When the three legs of a small camera tripod are folded, they make a round handle. Each leg needs a soft, non-slip surface where the palm lies.
- The leg's back is an arc of 17 mm radius, about 22 mm wide. It is usable from 9 to 121 mm from the leg's pivot.
- The pad must lie flush with that arc. The leg will get a matching recess, at most 1.3 mm deep.
- It must stay on under twisting by hand, and its edges must not lift.
- Fingers should feel where the free end of the leg is.
- Sweat, skin oil, 0 to 40 °C.
- Three per tripod, 90,000 a year.

Skin oil and grip point to NBR rubber. The pad is curved, so I press it to shape; a flat strip would pull at its bond along the edges.

It is 1 mm thick throughout, between arcs of 16 and 17 mm radius, which keeps within the recess and cures evenly. At 107 × 17 mm it covers most of the back and leaves a rim of leg all round to shield its edges. The corners have a 3 mm radius, because square ones peel first.

Six cross grooves near the free end, 1 mm wide at 2 mm pitch, mark that end for the fingers. They are only 0.3 mm deep, so 0.7 mm of rubber remains under them. The plain inner face is left for the adhesive.

The part in CadQuery (millimetres):

```python
"""Leg pad."""

import cadquery as cq

HUB_R = 17
PIVOT_R = 11.5
LEG_L = 123
LEG_ROOT = 8
LEG_PAD_T = 1


def leg_crown(inset):
    """The leg's back is a piece of the round grip that the three legs make when folded."""
    return (
        cq.Workplane("YZ", origin=(LEG_ROOT, 0, -PIVOT_R))
        .circle(HUB_R - inset)
        .extrude(LEG_L + 5 - LEG_ROOT)
    )


def make_leg_pad():
    under, floor, over = leg_crown(LEG_PAD_T), leg_crown(0.3), leg_crown(0)
    x0, x1 = LEG_ROOT + 3, LEG_L - 5
    grip = (
        cq.Workplane("XY")
        .center((x0 + x1) / 2, 0)
        .rect(x1 - x0, 2 * 8.5)
        .extrude(8)
        .edges("|Z")
        .fillet(3)
        .intersect(over)
        .cut(under)
    )
    grooves = (
        cq.Workplane("XY")
        .pushPoints([(LEG_L - 10 - 2 * i, 0) for i in range(6)])
        .rect(1, 20)
        .extrude(8)
        .cut(floor)
    )
    return grip.cut(grooves)


result = make_leg_pad()
```
